The teach pendant of a mobile robot is parked in a pocket in the cabinet's rear wall. Positions are from the middle of the wall's opening, depths from the wall's inner face.

- The opening is 366 wide and 320 high, in 1.5 mm sheet.
- The pendant weighs 1.4 kg, and is 304 wide, 219 high and 70 deep behind its face. Its stop button stands 21 mm ahead of the face and must be easy to strike while parked.
- A hook for it is fixed to the pocket's back, 76 mm above the middle.
- A main switch for a 22.3 mm hole sits in the right wall, 125 mm below the middle and 45.5 mm deep.
- The pendant's cable leaves through the floor by a grommet for a 12 mm hole, 125 mm to the right and 33.5 mm deep.
- A column stands 115 mm behind the wall.
- Indoors; 100 a year.

The stop button fixes the depth. At 81.5 mm from the wall's inner face, a pendant 70 mm deep has its face 13 mm below the outer surface, and the 21 mm stop stands 8 mm proud. A hand finds it, while the screen stays protected. The back then clears the column by 32 mm.

I fold the tray from one blank of 1.5 mm DC01. Deep drawing would need a tool that 100 pieces a year don't repay. Inside it measures 366 x 320 mm, the same as the opening, so no ledge shows when it is welded in.

The side walls end 0.5 mm short of the floor and roof, which run on over their edges. That closes each corner with a simple line for the weld. Small reliefs where the bends meet keep the sheet from tearing. The two holes, 22.3 and 12 mm, are cut in the flat blank. Edges are brushed before folding, as hands reach in here.

The part in build123d (millimetres):

```python
"""Recess. A folded tray; its walls run on past the bends to close the corners.

The origin is the middle of the back's inner face, with x into the cabinet, z up and the right wall at -y.
The cabinet wall's inner face lies at x = -81.5. RECESS_X, RECESS_Z, PENDANT_X and SWITCH_AT are places on the whole robot.
"""

from build123d import *

END = 605
SKIN = 1.5
PANEL_HOLE = 22.3
RECESS_W, RECESS_H, RECESS_Z, RECESS_X = 366, 320, 639, -522
PENDANT_X = -592
SWITCH_AT = (-558, 514)
HANGING = (Align.CENTER, Align.CENTER, Align.MAX)
Y = Vector(0, 1, 0)
Z = Vector(0, 0, 1)
BOTH = (-1, 1)


def on(point, normal=Z):
    """A place on a face; its z looks out of the work."""
    return Location(Plane(origin=point, z_dir=normal))


def sunk(places, depth):
    return [place * Pos(0, 0, -depth) for place in places]


def outline(corners, plane=Plane.XY):
    """A closed sketch; a corner's third number is its radius."""
    with BuildSketch(plane) as sketch:
        Polygon(*[c[:2] for c in corners], align=None)
        for c in corners:
            if len(c) > 2:
                fillet(sketch.vertices().sort_by_distance((*c[:2], 0))[0], c[2])
    return sketch.sketch


def bent(path, t, plane=Plane.XY):
    """The section of a bent sheet that lies to the left of its path; a corner's third number is the inner radius."""
    ways = [(Vector(b[:2]) - Vector(a[:2])).normalized() for a, b in zip(path, path[1:])]
    near, far = [], []
    for c, a, b in zip(path, ways[:1] + ways, ways + ways[-1:]):
        other = Vector(c[:2]) + Z.cross(a + b) * (t / (1 + a.dot(b)))
        left = a.cross(b).Z > 0
        near.append((*c[:2], c[2] + t * left) if len(c) > 2 else c)
        far.append((other.X, other.Y, c[2] + t * (not left)) if len(c) > 2 else (other.X, other.Y))
    return outline(near + far[::-1], plane)


def block(xs, ys, zs, mode=Mode.ADD):
    with Locations((sum(xs) / 2, sum(ys) / 2, sum(zs) / 2)):
        Box(*(abs(b - a) for a, b in (xs, ys, zs)), mode=mode)


def holes(places, d, depth):
    """Holes from each place inward, open a little outward for a curved face."""
    with Locations(*sunk(places, -0.3)):
        Cylinder(d / 2, depth + 0.3, align=HANGING, mode=Mode.SUBTRACT)


def seen_from(frame, places):
    """Places of the product in the coordinates of a piece that stands at frame."""
    return [frame.inverse() * place for place in places]


MAIN_SWITCH = on((SWITCH_AT[0], -RECESS_W / 2, SWITCH_AT[1]), Y)  # on the recess' side wall
RECESS_PORT = on((PENDANT_X + 22, -125, RECESS_Z - RECESS_H / 2))

depth, w, h, turn = RECESS_X + END - SKIN, RECESS_W / 2 + SKIN, RECESS_H / 2 + SKIN, 2 * SKIN + 1
with BuildPart() as tray:
    for half, across, plane in ((w, h, Plane.XY), (h, w, Plane.XZ)):
        extrude(bent([(-depth, -half), (SKIN, -half, SKIN), (SKIN, half, SKIN), (-depth, half)], SKIN, plane), across - turn, both=True)
    for s in BOTH:
        block((-depth, SKIN - turn), (s * (w - SKIN), s * w), (SKIN + 0.5 - h, h - SKIN - 0.5))
        block((-depth, SKIN - turn), (-w, w), (s * (h - SKIN), s * h))
    holes(seen_from(Pos(RECESS_X, 0, RECESS_Z), [RECESS_PORT]), 12, SKIN)
    holes(seen_from(Pos(RECESS_X, 0, RECESS_Z), [MAIN_SWITCH]), PANEL_HOLE, SKIN)

result = tray.part
```
